- Joins two folding blades to a drone's motor.
- Datum: shaft axis, on the motor's mounting face. The motor has a 20 mm spigot, 5 mm high, and M5 threads at (±25, ±13). Beyond 40 mm radius its top lies 6 mm lower.
- Blades pivot at x ±50. Each root is 10 mm thick with a 19 mm end radius, between two 1 mm friction washers, and needs 0.35 mm of play for a spring.
- Pivot: shoulder screw, 10 × 25 mm, with M8 thread. Its head bears on an 8 mm strap above the blades, which this part must carry.
- Folded blades must stop at a right angle.
- Load: 6.6 kN pull per blade at 2400 rpm, shared with the strap; 37 N m torque.
- Needed: 800 a year.

Blade pull decides the layout. A pivot screw held only at its foot would bend, so two posts carry the strap and the screw works in double shear. The posts are 12.35 mm high: two washers, the blade and 0.35 mm of play. Their outer faces stand 30.8 mm from the shaft, 0.2 mm from the blade root, so they also stop the folded blade.

That leaves 25 − 12.35 − 8 = 4.65 mm of shoulder for a close bored seat in the hub. Half the pull on its full-diameter part gives 3300 / (10 × 4.15) = 80 MPa, which 6061-T6 carries. The M8 thread below only holds the screw in.

I mill it from flat bar, 134 × 40 mm with a 15 mm base, because seats, bore and posts must be true to each other. Four M5 screws run through strap, posts and base into the motor, so one set clamps everything.

CAD program (build123d, mm):

```python
"""Propeller hub."""

from build123d import *

Z = Vector(0, 0, 1)
CUT = Mode.SUBTRACT
CLEAR = {3: 3.4, 4: 4.5, 5: 5.5, 6: 6.6, 8: 9}  # ISO 273 medium
LEAD_IN = 0.5
SHAFT_D = 20
HUB_T = 15
HUB_L = 134
HUB_W = 40
STRAP_T = 8
BLADE_PIVOT = 50
BLADE_BOLT = 10
BLADE_ROOT_R = 19
BLADE_ROOT_T = 10
WASHER_T = 1
BLADE_SHOULDER = 25
BLADE_SEAT = BLADE_BOLT + 0.03
GRIP_PLAY = 0.35
GRIP_GAP = 2 * WASHER_T + BLADE_ROOT_T + GRIP_PLAY
SHOULDER_SINK = BLADE_SHOULDER - GRIP_GAP - STRAP_T
HUB_POST = (19, BLADE_PIVOT - BLADE_ROOT_R - 0.2)  # the posts carry the strap and stop the folded blades
HUB_SCREWS = [(x, y) for x in (-25, 25) for y in (-13, 13)]


def block(xs, ys, zs, mode=Mode.ADD):
    with Locations((sum(xs) / 2, sum(ys) / 2, sum(zs) / 2)):
        Box(*(abs(b - a) for a, b in (xs, ys, zs)), mode=mode)


def across(width):
    return -width / 2, width / 2


def cylinder(at, way, diameter, length):
    return Solid.make_cylinder(diameter / 2, length, Plane(origin=at, z_dir=way))


def cone(at, way, first, last, length):
    return Solid.make_cone(first / 2, last / 2, length, Plane(origin=at, z_dir=way))


def hole(at, way, diameter, depth, lead_in=False):
    add(cylinder(at, way, diameter, depth), mode=CUT)
    if lead_in:
        add(cone(at, way, diameter + 2 * LEAD_IN, diameter, LEAD_IN), mode=CUT)


with BuildPart() as hub:
    with BuildSketch():
        SlotOverall(HUB_L, HUB_W)
    extrude(amount=HUB_T)
    for side in (-1, 1):
        block([side * x for x in HUB_POST], across(HUB_W), (HUB_T, HUB_T + GRIP_GAP))
        hole((side * BLADE_PIVOT, 0, 0), Z, 8, HUB_T)
        hole((side * BLADE_PIVOT, 0, HUB_T), -Z, BLADE_SEAT, SHOULDER_SINK, True)
    hole((0, 0, 0), Z, SHAFT_D, HUB_T, True)
    for at in HUB_SCREWS:
        hole((*at, 0), Z, CLEAR[5], HUB_T + GRIP_GAP)

result = hub.part
```
